Job: the toothed part that a worm turns to swing a robot thumb through 80°. It needs 1.9 N m, 2.6 N m at peak, in grease.

- Worm: hard steel, one right-hand start, 8 mm pitch diameter, 9.4 mm outside, lead 2.21 mm, 20° pressure angle. Its thread is thinned to 0.88 mm at the pitch diameter, measured along the worm. Its axis crosses the swing axis at 90°, 13.49 mm away.
- Shaft: 6.48 mm, with a 2 mm cross pin 5.45 mm behind the worm's axis, turned 65° anticlockwise from the middle tooth, seen from the front.
- Along the shaft there is room for 7.5 mm behind the worm's axis and 11.5 mm in front.
- In front, a torsion spring of 1.1 mm wire and 14 mm mean diameter, about 7 mm long, needs a support inside. Its end leg points back along the shaft, 7 mm from the axis and 90° clockwise from the middle tooth, seen from the front.

Our hobbing machine feeds only along a wheel's axis. We build 200 a year.

Subtracting the worm's 4 mm radius leaves a pitch radius of 9.49 mm, which is 27 teeth of module 0.7 on a full wheel. An 80° swing uses six pitches, so eight gaps are enough.

Tooth force is 1.9/0.0095 = 200 N, and 2.6/0.0095 = 274 N at peak. A straight-cut wheel would meet the worm at a point. I hollow the rim round the worm, so that the flanks bear along lines. The teeth run out toward the faces, so of the 7 mm of width I count only 0.67 of the worm's diameter, 5.4 mm. One tooth carrying everything at peak sees 274/(5.4 x 0.7 x 0.348) = 208 MPa. Hard-drawn phosphor bronze bar, which yields above 250 MPa, bears that; cast bronze, at about 150 MPa, doesn't.

The hobber can't follow that hollow. The blank is turned with its throat, then the gaps are milled one at a time at eight index positions, and the outline last.

Behind the teeth a 9 mm hub, 3.9 mm long, takes the cross pin. In front a 10.5 mm boss, 7.5 mm long, supports the spring. A small lug away from the teeth has a 1.3 mm hole for the spring's leg.

CAD program (FreeCAD, mm):

```python
"""Gear sector. Throated teeth for a right-hand worm. The boss is the spring's mandrel.

z runs forward along the swing axis from the rear face of the teeth; the worm's axis is at z = 3.5, and the middle tooth on +x.
"""

import math
import FreeCAD as App
import Part
from FreeCAD import Vector

SWING_RANGE = (25, 105)
PIN_D = 2
MODULE, GEAR_WIDTH, BACKLASH, PRESSURE_ANGLE = 0.7, 7, 0.02, 20
TOOTH_GAIN, GAP_FLOOR = 0.2, 0.46  # the bronze teeth are so much thicker than half the pitch, and the steel thread thinner; the least width of a gap
WORM_D = 8
SECTOR_TEETH, SECTOR_GAPS, SECTOR_ARC, SECTOR_TIP_R = 27, 8, 102, 10.3  # the teeth are those of the whole wheel
SECTOR_HUB, SECTOR_BOSS, SECTOR_LUG_R = (9, 3.9), (10.5, 7.5), 1.6  # diameter and length, behind the teeth and before them
LEAD_ANGLE = math.degrees(math.asin(MODULE / WORM_D))  # 5 degrees, under the friction angle of 7.3
WORM_LEAD = math.pi * MODULE / math.cos(math.radians(LEAD_ANGLE))
SECTOR_R = SECTOR_TEETH * WORM_LEAD / math.tau
CENTRE_DISTANCE = SECTOR_R + WORM_D / 2
SWING_SPRING_D = 14
SWING_SPRING_HOLE = (1.3, 3.5)
SWING_SPRING_CLOCK = -90  # from the sector's middle to the lug for the spring's leg
SHAFT_D = 6.5


def polar(centre, radius, angle):
    return (centre[0] + radius * math.cos(math.radians(angle)), centre[1] + radius * math.sin(math.radians(angle)))


def belt(*discs):
    """The face inside a belt round discs (x, y, r), taken anticlockwise. r < 0 is an inside corner, no r a sharp one."""
    discs = [d if len(d) > 2 else (*d, 0) for d in discs]
    normals = []
    for (xa, ya, ra), (xb, yb, rb) in zip(discs, discs[1:] + discs[:1]):
        dx, dy = xb - xa, yb - ya
        normals.append(math.degrees(math.atan2(dy, dx) - math.acos((ra - rb) / math.hypot(dx, dy))))
    edges = []
    for k, disc in enumerate(discs):
        r, before, after, ahead = disc[2], normals[k - 1], normals[k], discs[(k + 1) % len(discs)]
        if r:
            sweep = math.copysign(math.copysign(1, r) * (after - before) % 360, r)
            edges.append(Part.Arc(*(Vector(*polar(disc, r, before + sweep * t), 0) for t in (0, 0.5, 1))).toShape())
        edges.append(Part.makeLine(Vector(*polar(disc, r, after), 0), Vector(*polar(ahead, ahead[2], after), 0)))
    return Part.Face(Part.Wire(edges))


def drill(at, way, d, depth, point=0):
    """A hole whose full diameter is depth deep; point is the angle of the drill's tip in a blind one."""
    at, way = Vector(*at), Vector(*way)
    way.normalize()
    hole = Part.makeCylinder(d / 2, depth, at, way)
    if point:
        tip = Part.makeCone(d / 2, 0, d / 2 / math.tan(math.radians(point / 2)), at + way * depth, way)
        hole = hole.fuse(tip)
    return hole


THROAT_R, GAP_FLOOR_R = WORM_D / 2 - MODULE, WORM_D / 2 + 1.25 * MODULE  # the sector's tips and roots, about the worm's axis


def worm_gap(radius):
    """The width of the thread's groove."""
    return WORM_LEAD / 2 + TOOTH_GAIN + BACKLASH + 2 * (radius - WORM_D / 2) * math.tan(math.radians(PRESSURE_ANGLE))


def flank_angle(r, z, side):
    """How far the thread reaches round the sector as it rolls through a gap, at radius r and z off the middle plane."""
    helix = lambda depth: WORM_LEAD * math.atan2(z, depth) / math.tau
    span = math.acos(min((CENTRE_DISTANCE - math.sqrt(GAP_FLOOR_R ** 2 - z ** 2)) / r, 1))
    angles = [helix(CENTRE_DISTANCE - r) / SECTOR_R + side * GAP_FLOOR / 2 / r]
    for roll in (span * k / 100 for k in range(-100, 101)):
        depth = CENTRE_DISTANCE - r * math.cos(roll)
        flank = helix(depth) + side * (WORM_LEAD - worm_gap(math.hypot(depth, z)) + 2 * BACKLASH) / 2
        angles.append(roll + (flank - r * math.sin(roll)) / SECTOR_R)
    return math.degrees(max(angles) if side > 0 else min(angles))


def spline(points):
    curve = Part.BSplineCurve()
    curve.interpolate(Points=points, Parameters=[float(n) for n in range(len(points))])
    return curve.toShape()


def tooth_gap():
    """The gap on +x, about the middle plane. It wraps round the worm, so that the flanks bear along a line."""
    sections = []
    for k in range(-5, 6):
        z = (GEAR_WIDTH / 2 + 0.05) * math.sin(k * math.pi / 15) / math.sin(math.pi / 3)
        floor = CENTRE_DISTANCE - math.sqrt(GAP_FLOOR_R ** 2 - z ** 2)
        radii = [floor + (SECTOR_TIP_R + 0.1 - floor) * (n / 7) ** 2 for n in range(8)]
        left, right = ([Vector(*polar((0, 0), r, flank_angle(r, z, side)), z) for r in radii] for side in (-1, 1))
        sections.append(Part.Wire([spline(left), Part.makeLine(left[-1], right[-1]), spline(right[::-1]), Part.makeLine(right[0], left[0])]))
    return Part.makeLoft(sections, True, False, False, 8)


GAP_ANGLES = [(k - (SECTOR_GAPS - 1) / 2) * 360 / SECTOR_TEETH for k in range(SECTOR_GAPS)]
SECTOR_CLOCK, SECTOR_PIN_Z = sum(SWING_RANGE) / 2, -SECTOR_HUB[1] / 2  # from the sector's middle to its cross pin
SECTOR_LUG = polar((0, 0), SWING_SPRING_D / 2, SWING_SPRING_CLOCK)


def sector_outline():
    """Hollowed between the lug and the last tooth, to pass under the worm."""
    reach, hollow = SECTOR_TIP_R + 0.5, (*polar((0, 0), SECTOR_TIP_R + 2, -72), -4.2)
    return belt((0, 0, SECTOR_BOSS[0] / 2 + 0.3), (*SECTOR_LUG, SECTOR_LUG_R), hollow, polar((0, 0), reach, -SECTOR_ARC / 2), (2 * reach, 0), polar((0, 0), reach, SECTOR_ARC / 2))


gap = tooth_gap()
origin, axis, middle = Vector(0, 0, 0), Vector(0, 0, 1), Vector(0, 0, GEAR_WIDTH / 2)

wheel = Part.makeCylinder(SECTOR_TIP_R, GEAR_WIDTH)
wheel = wheel.cut(Part.makeTorus(CENTRE_DISTANCE, THROAT_R, middle, axis))
wheel.rotate(origin, axis, 180)  # turns the seams away from the teeth
outline = sector_outline().translated(Vector(0, 0, -1)).extrude(Vector(0, 0, GEAR_WIDTH + 2))
sector = wheel.common(outline)

hub = Part.makeCylinder(SECTOR_HUB[0] / 2, SECTOR_HUB[1], Vector(0, 0, -SECTOR_HUB[1]))
boss = Part.makeCylinder(SECTOR_BOSS[0] / 2, SECTOR_BOSS[1], Vector(0, 0, GEAR_WIDTH))
sector = sector.fuse([hub, boss]).removeSplitter()

sector = sector.cut([gap.rotated(origin, axis, angle).translated(middle) for angle in GAP_ANGLES])
sector = sector.cut(drill((0, 0, -10), (0, 0, 1), SHAFT_D, 30))
sector = sector.cut(drill((*polar((0, 0), -6, SECTOR_CLOCK), SECTOR_PIN_Z), (*polar((0, 0), 1, SECTOR_CLOCK), 0), PIN_D, 12))
sector = sector.cut(drill((*SECTOR_LUG, GEAR_WIDTH), (0, 0, -1), *SWING_SPRING_HOLE, 118))

result = sector
Part.show(result)
```
